- This piece encloses the front of a small robot's lower tier and carries its two swivel casters.
- Datum: body centre at the wall's foot, x to the rear. The body is 200 × 140 mm with R20 corners. The wall runs from the front, x −100, back to x 26, and is 60 mm high.
- Below: a floor plate with 5 mm pegs, 3 high, at x 13, y ±60.
- Above: a 4 mm deck and then the upper tier, both with 5.3 mm peg holes on the same axes.
- M3 screws arrive from below and from above at x −76 and 21, y ±60.
- Casters: swivel axes at x −121, y ±30, plates against the foot plane. M4 bolts on 24 mm (x) by 30 mm (y), nuts on top.
- Worst load: 13 N up on one caster, 12 mm ahead of its axis.
- Cooling air must enter the tier. Dry rooms, five pieces a year.

The casters hang ahead of the body, so this wall needs a shelf that doesn't peel off it. I print it upright in PETG with the shelf on the bed. The layers then run along the shelf.

The shelf is 100 × 37 × 4 mm. The worst 13 N acts 33 mm ahead of the wall, or 429 N mm. One 5 mm rib, 14 mm deep with the shelf under it, takes that alone at 2.6 MPa.

The shelf goes on inside as far as the front pillars, under two ribs that rise 36 mm up the wall. Otherwise the 3 mm wall would have to take the bending across its layers.

Pillars 10 mm wide hold inserts at both ends. The upper pegs are 7 mm long, so they pass through the deck and locate the tier as well. A port in each side lets air in. The caster holes are 5 mm, which leaves the M4 bolts some float.

The part in CadQuery (millimetres):

```python
"""Lower front wall."""

import cadquery as cq

INSERT_OVER = 1  # a heat-set insert's hole is this much over its thread
INSERT_HOLE_DEPTH = 7.5
LEAD_IN = 0.5
PILOT_PLAY = 0.15
PEG_D, PEG_L, PEG_FLOAT = 5, 3, 1  # pegs locate the prints in pairs; the second hole is longer by the float
AXLE_X = 48
BODY_L, BODY_W, BODY_R = 200, 140, 20
PLATE_T, WALL_T, TIER_H = 4, 3, 60
FRONT_X = -BODY_L / 2
SIDE_Y = BODY_W / 2
RIM_Y = 60
GRID_D = 6  # the walls' holes, for M5
BLOCK_W = 44
PILLAR_W = 10
PILLAR_XS = (-76, AXLE_X - (BLOCK_W + PILLAR_W) / 2)
PILLARS = [(x, y) for x in PILLAR_XS for y in (-RIM_Y, RIM_Y)]
STACK_PEGS = [(PILLAR_XS[1] - 8, y) for y in (-RIM_Y, RIM_Y)]  # base plate, front wall, deck and tier share these axes
LOWER_HOLE_YS, LOWER_HOLE_Z = (-35, -10, 10, 35), 47.5
PORT_X, PORT_Z, PORT_HOLE_PITCH, PORT_HOLE_D = -45, 29.5, (45, 40), 4.2
PORT_W, PORT_SLOT_H, PORT_SLOT_X, PORT_ROUND_X, PORT_SQUARE = 25, 47, 6.5, -11.5, (-18, 41)
SHELF_W, SHELF_L, SHELF_R, SHELF_HOLE, RIB_T, RIB_H = 100, 37, 3, 5, 5, 10
INNER_RIB_H = 36
CASTER_X, CASTER_Y, CASTER_PITCH = -121, 30, (24, 30)
ON_BASE = (True, True, False)


def grid(pitch, centre=(0, 0)):
    """The four corners of a hole pattern."""
    return [(centre[0] + i * pitch[0] / 2, centre[1] + j * pitch[1] / 2) for i in (-1, 1) for j in (-1, 1)]


def rounded_box(length, width, radius, height):
    """A block on z = 0 with rounded upright edges."""
    return cq.Workplane("XY").box(length, width, height, centered=ON_BASE).edges("|Z").fillet(radius)


def rib(y, points):
    """A rib centred on y, from its outline in x and z."""
    return cq.Workplane("XZ", origin=(0, y, 0)).polyline(points).close().extrude(RIB_T / 2, both=True)


CASTER_SCREWS = [point for y in (-CASTER_Y, CASTER_Y) for point in grid(CASTER_PITCH, (CASTER_X, y))]

# the stretch of the lower tier in front of the axle block
end_x = AXLE_X - BLOCK_W / 2
wall = (
    rounded_box(BODY_L, BODY_W, BODY_R, TIER_H)
    .cut(rounded_box(BODY_L - 2 * WALL_T, BODY_W - 2 * WALL_T, BODY_R - WALL_T, TIER_H))
    .cut(cq.Workplane("XY", origin=(end_x, 0, 0)).box(BODY_L, 2 * BODY_W, TIER_H, centered=(False, True, False)))
)

# pillars; the rear ones also carry the stack pegs
pillar_l = SIDE_Y - WALL_T / 2 - RIM_Y + PILLAR_W / 2
pillar_y = (RIM_Y - PILLAR_W / 2 + SIDE_Y - WALL_T / 2) / 2
peg_x = STACK_PEGS[0][0]
front_pillar = rounded_box(PILLAR_W, pillar_l, 1, TIER_H)
rear_pillar = rounded_box(PILLAR_XS[1] - peg_x + PILLAR_W, pillar_l, 1, TIER_H)
for y in (-pillar_y, pillar_y):
    wall = wall.union(front_pillar.translate((PILLAR_XS[0], y, 0)))
    wall = wall.union(rear_pillar.translate(((PILLAR_XS[1] + peg_x) / 2, y, 0)))

shelf = (
    cq.Workplane("XY", origin=(FRONT_X - SHELF_L / 2, 0, 0))
    .box(SHELF_L, SHELF_W, PLATE_T, centered=ON_BASE)
    .edges("|Z and <X")
    .fillet(SHELF_R)
)
wall = wall.union(shelf)

# the shelf goes on inside as far as the pillars
sill_x = PILLAR_XS[0] + PILLAR_W / 2
inner_shelf = rounded_box(BODY_L - WALL_T, BODY_W - WALL_T, BODY_R - WALL_T / 2, PLATE_T).cut(
    cq.Workplane("XY", origin=(sill_x, 0, 0)).box(BODY_L, BODY_W, PLATE_T, centered=(False, True, False))
)
wall = wall.union(inner_shelf)

for y in (-CASTER_Y, CASTER_Y):
    # ribs
    wall = wall.union(
        rib(y, [(FRONT_X - SHELF_L, PLATE_T), (FRONT_X, PLATE_T), (FRONT_X, PLATE_T + RIB_H)])
    )
    # inner ribs
    wall = wall.union(
        rib(y, [(FRONT_X + WALL_T, PLATE_T), (sill_x, PLATE_T), (FRONT_X + WALL_T, PLATE_T + INNER_RIB_H)])
    )

# insert holes in both ends of the pillars
insert_d = 3 + INSERT_OVER
wall = wall.cut(
    cq.Workplane("XY", origin=(0, 0, TIER_H)).pushPoints(PILLARS).circle(insert_d / 2).extrude(-INSERT_HOLE_DEPTH)
)
wall = wall.cut(cq.Workplane("XY").pushPoints(PILLARS).circle(insert_d / 2).extrude(INSERT_HOLE_DEPTH))

# a round peg hole, and a long one that points at it
peg_hole_d = PEG_D + 2 * PILOT_PLAY
wall = wall.cut(cq.Workplane("XY").pushPoints(STACK_PEGS[:1]).circle(peg_hole_d / 2).extrude(PEG_L + 1))
wall = wall.cut(
    cq.Workplane("XY").pushPoints(STACK_PEGS[1:]).slot2D(PEG_FLOAT + peg_hole_d, peg_hole_d, 90).extrude(PEG_L + 1)
)

stack_pegs = (
    cq.Workplane("XY", origin=(0, 0, TIER_H))
    .pushPoints(STACK_PEGS)
    .circle(PEG_D / 2)
    .extrude(PLATE_T + PEG_L)
    .faces(">Z")
    .edges()
    .chamfer(LEAD_IN)
)
wall = wall.union(stack_pegs)

wall = wall.cut(cq.Workplane("XY").pushPoints(CASTER_SCREWS).circle(SHELF_HOLE / 2).extrude(PLATE_T))
wall = wall.cut(
    cq.Workplane("YZ", origin=(FRONT_X, 0, 0))
    .pushPoints([(y, LOWER_HOLE_Z) for y in LOWER_HOLE_YS])
    .circle(GRID_D / 2)
    .extrude(WALL_T)
)

# side ports
ports = (
    cq.Workplane("XZ", origin=(PORT_X, 0, PORT_Z))
    .moveTo(PORT_SLOT_X, 0)
    .slot2D(PORT_SLOT_H, PORT_W, 90)
    .extrude(BODY_W, both=True)
    .moveTo(PORT_ROUND_X, 0)
    .circle(PORT_W / 2)
    .extrude(BODY_W, both=True)
    .moveTo(PORT_SQUARE[0], 0)
    .rect(PORT_SLOT_X - PORT_SQUARE[0], PORT_SQUARE[1], centered=(False, True))
    .extrude(BODY_W, both=True)
    .pushPoints(grid(PORT_HOLE_PITCH))
    .circle(PORT_HOLE_D / 2)
    .extrude(BODY_W, both=True)
)
wall = wall.cut(ports)

result = wall
```
